This housing holds a robot's fourth joint at the forearm's tip, under 70 N m at peak.

Along the joint's axis, from the output face:
- retaining ring, 80 x 3 mm, six M3 screws on 72
- bearing, 65 x 10 mm, from 3 mm
- turning gear cup, 43 mm
- fixed gear ring, 60 mm, seated at 37 mm, twelve M3 on 54
- plate, 75 mm, seated at 40.5 mm, four M3 on 68
- motor, 56 mm, and a 70 mm board
- cap, about 87 mm and slightly squared; its gasket's plane crosses the axis at 105.8 mm and rises 22 degrees toward the forearm

The forearm's axis crosses at 61 mm. Its 84 mm end stops 59.3 mm from the joint's axis, with a 48 mm socket 5.2 mm deep, six M4 screws on 31, a 3 mm dowel at radius 15.5 and an 18 mm cable way. Oil mist surrounds it. Quantity: 100 yearly.

Two hollow bodies meet at a right angle, which suits a cored casting. At 100 a year a sand pattern pays and a die doesn't. I use A356 with a 3.5 mm wall round the motor, and machine only the seats. Below 42 mm the metal is far thicker: up to 20 mm round the gear cup, and a solid lump of about 30 x 23 mm low in the branch. It would shrink porous there, so the foundry must chill or feed it.

The barrel swells from 84 to 88 mm and grows slightly square to meet the cap. An 84 mm branch leaves it, blended with a 13 mm radius.

Inside, the bores step from the 80.2 mm mouth to 65 for the bearing, 58 behind it and 47 round the gear cup. They open again to 60 for the gear ring. The web under that ring is 10 mm thick, so its twelve M3 screws get long threads.

A seat 10 mm deep, flush with the bearing, wouldn't let the retaining ring surely clamp it. So I make the seat 9.97 mm deep, and the bearing stands 0.03 mm out of it. Bearings come a little narrower than their nominal width, not wider. Measure each bearing's outer ring, and face the mouth's floor until the seat is 0.03 mm shallower than that. Leave the shoulder at 13 mm alone, as it sets the bearing's distance from the gear ring.

The branch ends in a 6 mm bulkhead with a 47.9 mm boss, 5.5 mm high. Together they give the M4 screws 11.5 mm of metal. At peak the worst screw takes about 4 x 70/(6 x 0.031) = 1.5 kN.

CAD program (build123d, mm):

```python
"""Forearm housing."""

import math
from collections import namedtuple
from dataclasses import dataclass
from functools import cache
from build123d import *

PITCH = {2.5: 0.45, 3: 0.5, 4: 0.7, 5: 0.8, 6: 1, 8: 1.25, 10: 1.5, 12: 1.75}  # ISO 261 coarse
LEAD_IN = 0.5
SLIP = 0.1  # play of a dovetail or boss in its seat, taken off the shaft
PRESS = 0.02  # a dowel's hole is reamed so much under size
PINCH = 0.03  # the output bearing stands so far out of its seat, for the retaining ring to clamp
Ring = namedtuple("Ring", "count m pcd start", defaults=(0,))  # a circle of screws
RING_GAP = 0.5
CAST_STEP = 1.5
CORE_R = 2.5
DOWEL_GRIP = 5
SEAM_RING_T = 0.5
SCALLOP_D, SCALLOP_DEPTH = 10, 4.5  # at the mouth of a cone screw's hole, which would otherwise leave a feather edge
DOVETAIL_SLOPE = 15
CUP_SEAT_T = 2.5
ROTOR_BEARING_W = 7
PLATE_LIP = 1.5
CARRIER_END = 9.5
LOW_POST = 18
BOARD_T = 1.6
HIGH_POST = 10
TAIL_T = 2
READ_HEAD_H, READ_GAP = 2.5, 0.5
GASKET_GAP = 2
Gear = namedtuple("Gear", "size od w pd length boss boss_t bore hub spline_screws cup_screws grams")
Motor = namedtuple("Motor", "od stack length gap_d bore rim grams rating")
Roller = namedtuple("Roller", "bore od w pitch roller shoulder grams")
Socket = namedtuple("Socket", "land pilot screws dowel")  # the face that a link is screwed to
Dovetail = namedtuple("Dovetail", "neck head hollow way depth screws length dowel")  # a joint's output, and the collar that takes it
Clutch = namedtuple("Clutch", "torque discs t free newtons")  # N m at which it is set to slip; its springs, and their force at friction 0.2
Core = namedtuple("Core", "name journal bearing_od end nut bore seal_od tube tube_bore tail lead_hole posts encoder_d board_d board_flat plugs")
SLIM_CORE = Core("Slim", 20, 32, 18, 15, 12, 14, 10, 7.5, 9, 5.5, Ring(3, 3, 48, 60), 30, 70, 27, (21.5, 6.5, 18))
WRIST_SOCKET = Socket(48, 18, Ring(6, 4, 31, 30), 3)
WRIST_DOVETAIL = Dovetail(48, 55, 34, 30, 12.5, Ring(6, 5, 0, 30), 12, 3)
WRIST_RING = 5


@dataclass(frozen=True)
class Joint:
    """One size of joint. z runs from the housing's output face to the cap, the branch points along x."""

    name: str
    rows: tuple  # the skin: z, half width, fullness (2 is a circle)
    axis: float  # height of the branch's axis
    branch: float  # its face, from the joint's axis
    branch_d: float
    blend: float
    rim: float  # the slanted parting to the cap, on the axis
    slant: float
    recess: float  # half width of the cap's face
    wall: float
    bulkhead: float
    socket: Socket  # on the branch; without one, the branch has the collar for a joint of its own size
    boss: float
    output: Dovetail
    roller: Roller
    roller_z: float
    retainer_t: float
    ring_screws: Ring
    cup_spigot: float  # how far the cup seat reaches into the output bearing
    gear: Gear
    plate_od: float
    plate_screws: Ring
    motor: Motor
    core: Core
    duty: tuple  # rated and peak N m, degrees a second
    clutch: Clutch

    parting = property(lambda j: j.roller_z - j.retainer_t)  # the retainer's outer face
    output_z = property(lambda j: j.parting - j.output.depth)
    roller_top = property(lambda j: j.roller_z + j.roller.w)
    flange_top = property(lambda j: j.roller_top - j.cup_spigot)
    cup_z = property(lambda j: j.roller_top + CUP_SEAT_T)
    spline_top = property(lambda j: j.cup_z + j.gear.length)
    spline_z = property(lambda j: j.spline_top - j.gear.w)
    ledge = property(lambda j: j.spline_top - 3)
    hub_top = property(lambda j: j.spline_top + j.gear.hub)
    plate_top = property(lambda j: j.hub_top + 0.5 + PLATE_LIP + ROTOR_BEARING_W)
    front_bearing = property(lambda j: j.plate_top - ROTOR_BEARING_W)
    stack_z = property(lambda j: j.plate_top + 1 + (j.motor.length - j.motor.stack) / 2)
    carrier_top = property(lambda j: j.plate_top + j.motor.length + 2 + CARRIER_END)
    board_z = property(lambda j: j.carrier_top + LOW_POST)
    tail_z = property(lambda j: j.board_z + BOARD_T + HIGH_POST)
    collar_z = property(lambda j: j.board_z + BOARD_T + READ_HEAD_H + READ_GAP)
    tube_top = property(lambda j: j.tail_z + TAIL_T + 1)
    top = property(lambda j: j.rows[-1][0])


WRIST = Joint(
    name="Wrist", rows=((0, 42, 2), (39, 44, 2.15), (78, 44, 2.25), (117, 43, 2.3), (156, 40, 2.4)),
    axis=61, branch=59, branch_d=84, blend=13, rim=108, slant=22, recess=28.5, wall=3.5, bulkhead=6,
    socket=WRIST_SOCKET, boss=WRIST_RING + RING_GAP, output=WRIST_DOVETAIL,
    roller=Roller(40, 65, 10, 52, 3.8, 58, (93, 67)), roller_z=3, retainer_t=3, ring_screws=Ring(6, 3, 72, 30), cup_spigot=1.5,
    gear=Gear(17, 60, 6.5, 43.18, 28, 27.2, 4, 11, 5, Ring(12, 3, 54, 15), Ring(6, 5, 19), (75, 30, 45)),
    plate_od=75, plate_screws=Ring(4, 3, 68, 45), motor=Motor(50, 20, 28, 35, 26, 1.6, (98, 52, 65), "0.6 N m, 3000 rpm, 4.2 A"),
    core=SLIM_CORE, duty=(45, 70, 180), clutch=Clutch(0.7, 6, 0.5, 6.7, 160))
UP = (Align.CENTER, Align.CENTER, Align.MIN)
DOWN = (Align.CENTER, Align.CENTER, Align.MAX)
X, Y, Z = Vector(1, 0, 0), Vector(0, 1, 0), Vector(0, 0, 1)


def frame(at, z=Z, x=None):
    return Plane(at, x_dir=x, z_dir=z).location


def polar(r, angle, z=0):
    return Vector(r * math.cos(math.radians(angle)), r * math.sin(math.radians(angle)), z)


def circle_of(ring, z=0):
    return [Pos(polar(ring.pcd / 2, ring.start + 360 * k / ring.count, z)) for k in range(ring.count)]


def chamfered(points):
    """A half section (diameter, z) as (radius, z); a third number breaks that corner."""
    corners, out = [Vector(p[0] / 2, p[1]) for p in points], []
    for k, point in enumerate(points):
        ways = (corners[k - 1], corners[(k + 1) % len(points)]) if len(point) > 2 else ()
        out += [corners[k] + (other - corners[k]).normalized() * point[2] for other in ways] or [corners[k]]
    return [(p.X, p.Y) for p in out]


def revolved(points, mode=Mode.ADD, about=Plane.XY):
    half = Face(Wire.make_polygon([about.from_local_coords((r, 0, z)) for r, z in chamfered(points)]))
    revolve(half, axis=Axis(about.origin, about.z_dir), mode=mode)


def drilled(d, depth):
    Cylinder(d / 2, depth, align=DOWN, mode=Mode.SUBTRACT)


def tapped(m, grip):
    """A thread for a screw that goes in by grip; the socket's run right through the bulkhead."""
    drilled(m, grip + 2 * PITCH[m])
    drilled(m - PITCH[m], grip + 4 * PITCH[m])


def squircle(z, half, fullness):
    """A circle that swells toward a square."""
    angles = range(180, 540, 15)
    radii = [half / (abs(polar(1, a).X) ** fullness + abs(polar(1, a).Y) ** fullness) ** (1 / fullness) for a in angles]
    return Wire([Edge.make_spline([polar(r, a, z) for r, a in zip(radii, angles)], periodic=True, parameters=list(range(25)))])


@cache
def barrel(rows, wall=0):
    return Solid.make_loft([squircle(z, half - wall, fullness) for z, half, fullness in rows])


def beyond(z, slant=0):
    """All that lies above a plane through z on the axis, which rises toward +x."""
    return Pos(0, 0, z) * Rot(0, -slant, 0) * Solid.make_box(600, 600, 300, Plane((-300, -300, 0)))


@cache
def tee(rows, axis, branch, branch_d, blend):
    """The skin of a T-shaped housing: a barrel and its branch, blended."""
    with BuildPart() as skin:
        add(barrel(rows))
        with Locations(frame((0, 0, axis), X, Z)):
            Cylinder(branch_d / 2, branch, align=UP)
        fillet([e for e in skin.edges().filter_by(GeomType.BSPLINE) if 1 < e.center().Z < rows[-1][0] - 1 and e.center().X > 0], blend)
    return skin.part


def branch_plane(j):
    """The top of the boss on a housing's branch."""
    return Plane((j.branch + j.boss, 0, j.axis), x_dir=Z, z_dir=X)


def socket_boss(socket, height, plane):
    revolved([(0, -height), (socket.land - SLIP, -height), (socket.land - SLIP, 0, LEAD_IN), (0, 0)], about=plane)


def socket_holes(socket, depth, plane):
    """Pilot bore, screw circle and dowel hole of a socket."""
    revolved([(0, 0), (socket.pilot + 2 * LEAD_IN, 0), (socket.pilot, -LEAD_IN), (socket.pilot, -depth), (0, -depth)], Mode.SUBTRACT, plane)
    with Locations(plane):
        with Locations(*circle_of(socket.screws)):
            tapped(socket.screws.m, depth - 0.8)
        with Locations((socket.screws.pcd / 2, 0)):
            drilled(socket.dowel - PRESS, DOWEL_GRIP)


def collar_d(j):
    return 2 * (j.rows[0][1] - SEAM_RING_T)


def collar_top(j):
    return j.parting - RING_GAP


def dovetail_apex(j):
    """Where the cone screws point: the dovetail flares from here. Their line passes out between the two housings."""
    tail, entry = j.output, j.parting - j.output.screws.m / 2 - 0.2
    return Vector(tail.neck / 2, 0, entry - (j.rows[0][1] - tail.neck / 2) * math.tan(math.radians(DOVETAIL_SLOPE)))


def dovetail_screws(j, out):
    """Places on the cone screws' axes, so far out from the apex."""
    ring = j.output.screws
    return [Rot(0, 0, ring.start + 360 * k / ring.count) * frame(dovetail_apex(j), X.rotate(Axis.Y, -DOVETAIL_SLOPE), Y) * Pos(0, 0, out) for k in range(ring.count)]


def dovetail_reach(j, d):
    """Along a cone screw, from the apex out to a diameter."""
    return (d - j.output.neck) / 2 / math.cos(math.radians(DOVETAIL_SLOPE))


def dovetail_pin(j):
    return Vector((j.output.neck + j.output.hollow) / 4, 0, j.output_z)


def collar_bore(j):
    head, top = j.output.head, collar_top(j)
    return [(head + 2 * LEAD_IN, top), (head, top - LEAD_IN), (head, j.output_z), (j.output.way, j.output_z)]


def scallops(j):
    """The middles of their floors."""
    ring, outer = j.output.screws, collar_d(j)
    floor = dovetail_screws(j, dovetail_reach(j, outer - SCALLOP_DEPTH))[0].position.Z
    return circle_of(ring._replace(pcd=outer + SCALLOP_D - 2 * SCALLOP_DEPTH), floor)


def collar_holes(j, plane):
    with Locations(plane):
        with Locations(*scallops(j)):
            Cylinder(SCALLOP_D / 2, j.output.screws.m, align=UP, mode=Mode.SUBTRACT)
        with Locations(*dovetail_screws(j, 0)):
            Cylinder(j.output.screws.m / 2, dovetail_reach(j, collar_d(j) + 3), align=UP, mode=Mode.SUBTRACT)
        with Locations(dovetail_pin(j)):
            drilled(j.output.dowel - PRESS, DOWEL_GRIP)


def collar(j, gap, wall, plane):
    """Takes a joint's dovetail, under the seam ring. The plane is the joint's, a gap before the wall that the collar stands on"""
    bore = collar_bore(j)
    revolved([(0, -gap), (collar_d(j), -gap), (collar_d(j), collar_top(j)), (0, collar_top(j))], about=plane)
    revolved([(0, bore[0][1]), *bore, (j.output.way, -gap - wall), (0, -gap - wall)], Mode.SUBTRACT, plane)
    collar_holes(j, plane)


def retainer_d(j):
    """The retaining ring lies in the housing's mouth or, where the bearing starts at z = 0, on the output face."""
    return 2 * j.rows[0][1] - (4 if j.roller_z else 2)


def cup_room(j):
    return round(j.gear.pd + 4)


def spline_web(j):
    return 2 * j.gear.spline_screws.m + 4


def housing_bores(j):
    """The machined inside, from the output face to the ledge: mouth, bearing seat, shoulder, room for the cup, seat of the circular spline."""
    r, g, web = j.roller, j.gear, j.spline_z - spline_web(j)
    floor = j.roller_z + PINCH  # for a bearing of full width; faced deeper to suit each measured one
    mouth = [(retainer_d(j) + 2 * SLIP, z) for z in (0, floor) if j.roller_z]
    return [*mouth, (r.od + 2 * LEAD_IN, floor), (r.od, floor + LEAD_IN), (r.od, j.roller_top), (r.shoulder, j.roller_top), (r.shoulder, web), (cup_room(j), web), (cup_room(j), j.spline_z),
            (g.od, j.spline_z), (g.od, j.ledge - LEAD_IN), (g.od + 2 * LEAD_IN, j.ledge), (j.plate_od + 1.5, j.ledge), (j.plate_od + 1.5, j.ledge + CAST_STEP + 0.5)]


@cache
def housing_room(j):
    """The cored room round the motor and in the branch."""
    with BuildPart() as room:
        add(barrel(j.rows, j.wall))
        with Locations(frame((0, 0, j.axis), X, Z)):
            Cylinder(j.branch_d / 2 - j.wall - 2, j.branch - j.bulkhead, align=UP)
        fillet(room.faces().filter_by(Plane.YZ).sort_by(Axis.X)[-1].edges(), CORE_R)
        add(beyond(j.ledge + CAST_STEP), mode=Mode.INTERSECT)
    return room.part


def housing_rim(j):
    """It stands back from the cap's by the squeezed gasket."""
    return j.rim - GASKET_GAP / math.cos(math.radians(j.slant))


j = WRIST

bores = housing_bores(j)
with BuildPart() as part:
    add(tee(j.rows, j.axis, j.branch, j.branch_d, j.blend))
    add(beyond(housing_rim(j), j.slant), mode=Mode.SUBTRACT)
    add(housing_room(j), mode=Mode.SUBTRACT)
    revolved([(0, 0), *bores, (0, bores[-1][1])], Mode.SUBTRACT)
    if j.socket:
        socket_boss(j.socket, j.boss, branch_plane(j))
        socket_holes(j.socket, j.boss + j.bulkhead + 1, branch_plane(j))
    else:
        collar(j, j.boss, j.bulkhead + 1, branch_plane(j))
    with Locations(*(at * Rot(180, 0, 0) for at in circle_of(j.ring_screws, j.roller_z))):
        tapped(j.ring_screws.m, 2.5 * j.ring_screws.m)
    with Locations(*circle_of(j.gear.spline_screws, j.spline_z)):
        drilled(j.gear.spline_screws.m, spline_web(j))
    with Locations(*circle_of(j.plate_screws, j.ledge)):
        tapped(j.plate_screws.m, 2.5 * j.plate_screws.m)

result = part.part
```
